Rain must not follow a sliding tube down into the column that guides it. This seal sits at the column's top.

- Tube: 49.95 mm outside, with one straight keyway 8 mm wide whose floor lies 22 mm from the axis. The keyway is always open at the seal's height.
- Also in the tube, and passing the seal as it slides: opposite the keyway, a bed 8 mm wide that is filled flush with epoxy resin; a quarter turn from the keyway, an open notch for the inductive limit switch, 14 mm long, 8 wide and 2.5 deep; and two 4 mm holes whose set screws lie 1 mm below the surface.
- The tube slides 150 mm at 16 mm/s and doesn't turn against the column.
- Pocket for the seal: 56 mm across and 4 mm deep, closed above by a lip with a 51 mm hole and below by the end of the bush that guides the tube.
- Sun, rain and frost; the tube is anodised.
- 20 a year, so no mould.

A standard round wiper would leave the keyway open as a gutter. This one is a flat ring with a tongue that fills it.

The ring's hole is 49.2 mm, so the rubber presses on the tube by about 0.4 mm all round. The tongue is 8.4 mm wide and reaches 0.4 mm past the keyway's floor. That gives 0.2 mm of squeeze on each flank and a similar press on the floor as on the tube. More squeeze would add drag on a slide that moves with every lift.

The ring doesn't shut the limit switch's notch. While the tube stands 74 to 84 mm above its lowest point, the notch reaches past both faces of the ring and leaves a gap 8 mm wide and 2.1 deep, through which rain runs into the column. So the tube's designer is asked to have the whole notch, 14 mm long, 8 wide and 2.5 deep, filled with epoxy resin and dressed flush before the tube is fitted, like the bed; the inductive switch doesn't see resin, so it works as before. The ring then presses there as on the rest of the tube. The screw holes are no longer than the ring is thick, so they carry in a drop at most.

The outside is 56 mm and the thickness 4, so the pocket holds the seal flat without further fixing.

Chloroprene stands weather well. The shape is the same through its whole thickness, so a water jet cuts it from 4 mm sheet and no tool is needed. A laser must not be used: chloroprene gives off hydrogen chloride when it burns, which harms people and the machine.

The part in FreeCAD (millimetres):

```python
"""Wiper. Hugs the slide, and its tongue shuts the keyway."""

import FreeCAD as App
import Part
from FreeCAD import Vector

WIPER_D = 56
WIPER_H = 4
GUIDE_KEY_W = 8
KEY_DEPTH = 3
SLIDE_D = 50

ring = Part.makeCylinder(WIPER_D / 2, WIPER_H).cut(
    Part.makeCylinder(SLIDE_D / 2 - 0.4, WIPER_H)
)
tongue = Part.makeBox(
    KEY_DEPTH + 1,
    GUIDE_KEY_W + 0.4,
    WIPER_H,
    Vector(SLIDE_D / 2 - KEY_DEPTH - 0.4, -(GUIDE_KEY_W + 0.4) / 2, 0),
)
wiper = ring.fuse(tongue).removeSplitter()

result = wiper
Part.show(result)
```
